Two of these hang a power strip on a cabinet's sheet, and people lift it off by hand.
- Keyhole in 2 mm sheet: eye 27 mm, slot 14 mm wide, seat 15 mm below the eye's centre.
- Fixed to the strip's flat steel back by one M4 pan-head screw, head 8 mm in diameter and 3.1 mm high. The screw's head must not stand out.
- Load: 100 N downward on one peg at worst, and up to 60 N pulling the strip away from the sheet.
- It has to slide over painted sheet without scratching it.
- Air at up to 45 °C.
- 20,000 a year.

Plain nylon, PA6, slides on paint without marking it, and a round peg needs no aligning when it is screwed on. The head is 25 mm across, which gives 1 mm all round in the eye. The neck is 13 mm for the 14 mm slot. In the slot the head overlaps the sheet by 5.5 mm a side, and that holds against the 60 N pull. The neck is 3.8 mm long, so 2 mm sheet has 1.8 mm of play and drops in easily.

The screw takes the bending. At worst the load acts 2.8 mm from the strip: 280 N·mm on an M4 core, or 92 MPa. Its head sits in an 8.6 mm bore on a 2.5 mm floor, 1.4 mm below the peg's top.

That bore also leaves the neck a 2.2 mm wall, which moulds without sinking. The mould parts under the head. A 0.5 mm radius eases the corner between neck and head, and the head's rim is rounded to find the eye.

The part in FreeCAD (millimetres):

```python
"""Peg."""

import FreeCAD as App
import Part
from FreeCAD import Vector

M4_CLEAR = 4.5
PEG_D, PEG_HEAD, PEG_RECESS_D, PEG_RECESS, PEG_BORE = 25, 3.2, 14, 1.4, 8.6
PEG_NECK_D, PEG_NECK, PEG_FLOOR = 13, 3.8, 2.5  # the neck under the head


def circles(shape, radius, z):
    return [
        e for e in shape.Edges
        if isinstance(e.Curve, Part.Circle)
        and abs(e.Curve.Radius - radius) < 1e-4
        and abs(e.Curve.Center.z - z) < 1e-4
    ]


top = PEG_NECK + PEG_HEAD
section = Part.Face(Part.makePolygon([
    Vector(x, 0, z) for x, z in [
        (M4_CLEAR / 2, 0), (PEG_NECK_D / 2 - 0.1, 0), (PEG_NECK_D / 2, PEG_NECK), (PEG_D / 2, PEG_NECK), (PEG_D / 2 - 0.1, top),
        (PEG_RECESS_D / 2, top), (PEG_RECESS_D / 2 - 0.4, top - PEG_RECESS), (PEG_BORE / 2, top - PEG_RECESS),
        (PEG_BORE / 2 - 0.1, PEG_FLOOR), (M4_CLEAR / 2, PEG_FLOOR), (M4_CLEAR / 2, 0),
    ]
]))
peg = section.revolve(Vector(0, 0, 0), Vector(0, 0, 1), 360)
peg = peg.makeFillet(1.2, circles(peg, PEG_D / 2 - 0.1, top))
peg = peg.makeFillet(0.5, circles(peg, PEG_NECK_D / 2, PEG_NECK))

result = peg
Part.show(result)
```
